- Between two wheel openings, the carrier's 4 mm side skirt narrows to a tongue 129 mm wide that hangs down to 80 mm above the floor. This part keeps the tongue from being pushed in.
- Inboard neighbour: a girder web, outer face 598 mm from the vehicle's centreline. Outboard neighbour: the skirt, inner face 916 mm from it. Both are steel, and the part is welded to both.
- The tongue's middle is 1647.5 mm from the vehicle's middle. A 575 mm wheel turns on each side, at 1290 and 2005 mm, centred 287.5 mm above the floor.
- Load: a knock of 1 kN at the tongue's lower edge.
- Needed: 48 a year.

Left alone, the tongue would bend. A 1 kN knock at its lower edge, about 207 mm below the wheel centres, gives 207 Nm on a section of 129 x 4 mm, around 600 MPa. So the push has to go straight back into the girder.

A flat plate standing across the gap does that. It is 318 mm wide, to touch both neighbours, and reaches from 100 to 330 mm above the floor, so it backs the tongue almost from its lower edge to above the wheel centres. At 8 mm thick it stands over 60 mm clear of each wheel. It is laser-cut from S355 plate like the frame around it, a plain rectangle with no holes or bends.

CAD program (CadQuery, mm):

```python
"""Skirt stay. X runs outboard from the vehicle's centreline, Y up from the floor, and Z along the vehicle from one face of the plate."""

import cadquery as cq

HALF_WIDTH = 920
SKIRT_T = 4
OUTER_WEB_Y = 598
STAY_T, STAY_Z = 8, (100, 330)

stay = (
    cq.Workplane("XY", origin=(OUTER_WEB_Y, STAY_Z[0], 0))
    .rect(HALF_WIDTH - SKIRT_T - OUTER_WEB_Y, STAY_Z[1] - STAY_Z[0], centered=False)
    .extrude(STAY_T)
)

result = stay
```
